- Holds the inboard bearing of a wheel axle on an inner wall of the chassis.
- Datum: the wall's inboard face, on the axle's nominal centre. The wall is 5052 sheet, 3 thick, with a 48.6 hole and three M5 threads on a 63 circle.
- Bearing: 6203, 40 outside, 12 wide. It lies from 11 inboard of the datum to 1 inside the wall's hole, and must be free to move lengthwise, because the other bearing fixes the axle.
- That other bearing is 149 away in a separate part, and may be up to 0.8 out of line with the hole. The two must end up in line and stay so.
- Load: up to 3 kN radial, mostly chain pull, reversing.
- A battery stands 38 inboard of the wall.
- Damp, some spray.
- 240 a year, four in each vehicle.

Two bearings in separate sheet parts will not line up by themselves, so this cup is made to be adjusted once and then locked. Its 47 mm spigot has 0.8 mm of play all round in the wall, and its 6.6 mm screw holes give the M5 screws the same. It is lined up on a mandrel and screwed tight. Two 4 mm holes are then reamed through flange and wall together for dowels.

The dowels take the reversing load, so friction need not. At 1.5 kN each, they press on the 3 mm wall with about 123 MPa, which 5052-class sheet stands.

The cup is turned from 6061-T6, with spigot and seat in one chucking so that they run true. The seat is 40.02 mm, a sliding fit, and leaves 4 mm behind the bearing for movement. The wall round it is 3.5 mm. The back has a 25 mm hole. The cup reaches 17.5 mm inboard, well clear of the battery.

The part in OpenSCAD (millimetres):

```openscad
// Bearing cup. The inner bearing floats in it.

$fn = 180;
eps = 0.01;

EDGE = 0.5;  // lead-in chamfer
INNER_BEARING = [17, 40, 12, 24.4];
SPIGOT_LENGTH = 2.5;
// inner bearing housing
CUP_FLANGE = 74;
CUP_D = 47;
CUP_CIRCLE = 63;
CUP_DEPTH = 15;
CUP_FLANGE_T = 6;
CUP_FLOAT = 0.8;
CUP_PIN = 4;

function polar(r, degrees) = [r * cos(degrees), r * sin(degrees)];

function circle_of(d, count, start = 0) =
    [for (k = [0 : count - 1]) polar(d / 2, start + k * 360 / count)];

// Through the flange
module holes(places, d) {
    for (p = places)
        translate([p[0], p[1], -CUP_FLANGE_T - eps])
            cylinder(d = d, h = CUP_FLANGE_T + 2 * eps);
}

CUP_SCREWS = circle_of(CUP_CIRCLE, 3, 90);
CUP_PINS = circle_of(CUP_CIRCLE, 2);
CUP_SEAT = INNER_BEARING[1] + 0.02;
CUP_BACK = CUP_DEPTH + 2.5;
CUP_SCREW_HOLE = 5 + 2 * CUP_FLOAT;

// Closed outline; the points are (radius, z)
CUP_FRONT = [
    [CUP_D / 2 - EDGE, SPIGOT_LENGTH],
    [CUP_D / 2, SPIGOT_LENGTH - EDGE],
    [CUP_D / 2, 0],
    [CUP_FLANGE / 2, 0]
];
CUP_REAR = [
    [CUP_FLANGE / 2, -CUP_FLANGE_T],
    [CUP_D / 2, -CUP_FLANGE_T],
    [CUP_D / 2, 1 - CUP_BACK],
    [CUP_D / 2 - 1, -CUP_BACK]
];
CUP_INSIDE = [
    [12.5, -CUP_BACK],
    [12.5, -CUP_DEPTH],
    [CUP_SEAT / 2, -CUP_DEPTH],
    [CUP_SEAT / 2, SPIGOT_LENGTH - EDGE],
    [CUP_SEAT / 2 + EDGE, SPIGOT_LENGTH]
];

module cup() {
    difference() {
        rotate_extrude()
            polygon(concat(CUP_FRONT, CUP_REAR, CUP_INSIDE));
        holes(CUP_SCREWS, CUP_SCREW_HOLE);
        holes(CUP_PINS, CUP_PIN);
    }
}

cup();
```
